This part hangs a gearmotor under the deck of a small balancing robot; the wheel sits directly on the gearmotor's shaft. Datum: the motor's axis at the gearbox's mounting face.

The gearbox face is 37 mm across, with six M3 threads on a 31 mm circle that take screws to 3.5 mm deep. A boss of 12 × 6.5 mm stands on it, 7 mm from the axis. The gearmotor must fit with the boss down or up. The deck's underside is 28 mm above the axis. Its M3 clearance holes lie 6.5 and 31.5 mm inboard of the face, 15 mm to each side. Stay within 26 mm below the axis, to clear cables on the floor.

Worst load: a 50 N knock inward on the wheel's rim, 61 mm below the deck. Dry rooms, some scuffing. 4,000 a year.

The knock decides the thickness. About the foot it makes 50 × 60 = 3,000 N mm. The weakest section is the foot's first row of bolt holes, 40 − 2 × 3.4 = 33.2 mm wide. In 1.5 mm sheet that is 12.4 mm³ and 240 MPa, which S355 bears; 1 mm sheet would reach about 540 MPa.

One angle does the job: laser-cut, bent once at 1.5 mm inside radius, then powder-coated against scuffs. The foot is 40.5 mm long and takes four bolts. The leg ends in a 20 mm radius round the motor's axis, which leaves 2.8 mm outside the face holes and stays within the 26 mm limit.

For the boss I cut a 13 mm wide slot with its end centres 7 mm above and below the axis. With the even ring of six holes, the gearmotor fits either way up.

The model, in CadQuery:

```python
"""Bracket."""

import math
import cadquery as cq


def polar(radius, angle, centre=(0, 0)):
    return centre[0] + radius * math.cos(math.radians(angle)), centre[1] + radius * math.sin(math.radians(angle))


CLEAR = {2: 2.2, 2.5: 2.7, 3: 3.4, 4: 4.3}  # clearance holes
BOLT_XS, BOLT_Y = (52.5, 27.5), 15
BRACKET_T, BRACKET_W, BRACKET_FOOT, BRACKET_BEND_R = 1.5, 40, 40.5, 1.5
BRACKET_DROP = 28  # from the deck to the motor's axis
BOSS_SLOT_W = 13
FACE_X = 59
OFFSET = 7  # 37 mm gearmotor face: shaft 7 off centre, boss 12 x 6.5, six M3 on a 31 circle
FACE_CIRCLE = 31
FACE_HOLES = [polar(FACE_CIRCLE / 2, 60 * k) for k in range(6)]


def bracket_leg(top):
    """The leg that carries the gearbox, up to y = top."""
    return (
        cq.Workplane("XY")
        .moveTo(-BRACKET_W / 2, top)
        .lineTo(-BRACKET_W / 2, 0)
        .threePointArc((0, -BRACKET_W / 2), (BRACKET_W / 2, 0))
        .lineTo(BRACKET_W / 2, top)
        .close()
        .moveTo(0, 0)
        .slot2D(2 * OFFSET + BOSS_SLOT_W, BOSS_SLOT_W, 90)
        .pushPoints(FACE_HOLES)
        .circle(CLEAR[3] / 2)
        .extrude(BRACKET_T)
    )


def bracket_foot(plane, length):
    """The flat of the foot, from the end of the bend at y = 0."""
    return (
        cq.Workplane(plane)
        .moveTo(0, length / 2)
        .rect(BRACKET_W, length)
        .extrude(BRACKET_T)
        .edges("|Y")
        .edges("<Z")
        .fillet(2)
        .copyWorkplane(cq.Workplane(plane))
        .pushPoints([(y, FACE_X - BRACKET_BEND_R - x) for x in BOLT_XS for y in (-BOLT_Y, BOLT_Y)])
        .circle(CLEAR[3] / 2)
        .cutBlind(BRACKET_T)
    )


outside = BRACKET_BEND_R + BRACKET_T
leg = bracket_leg(BRACKET_DROP - outside)

# the bend
bend_y, bend_z = BRACKET_DROP - outside, -BRACKET_BEND_R
bend = (
    cq.Workplane("YZ")
    .moveTo(bend_y, bend_z + BRACKET_BEND_R)
    .lineTo(bend_y, bend_z + outside)
    .threePointArc(polar(outside, 45, (bend_y, bend_z)), (bend_y + outside, bend_z))
    .lineTo(bend_y + BRACKET_BEND_R, bend_z)
    .threePointArc(polar(BRACKET_BEND_R, 45, (bend_y, bend_z)), (bend_y, bend_z + BRACKET_BEND_R))
    .close()
    .extrude(BRACKET_W / 2, both=True)
)

foot_plane = cq.Plane(origin=(0, BRACKET_DROP - BRACKET_T, -BRACKET_BEND_R), xDir=(1, 0, 0), normal=(0, 1, 0))
foot = bracket_foot(foot_plane, BRACKET_FOOT - outside)

result = leg.union(bend).union(foot)
```
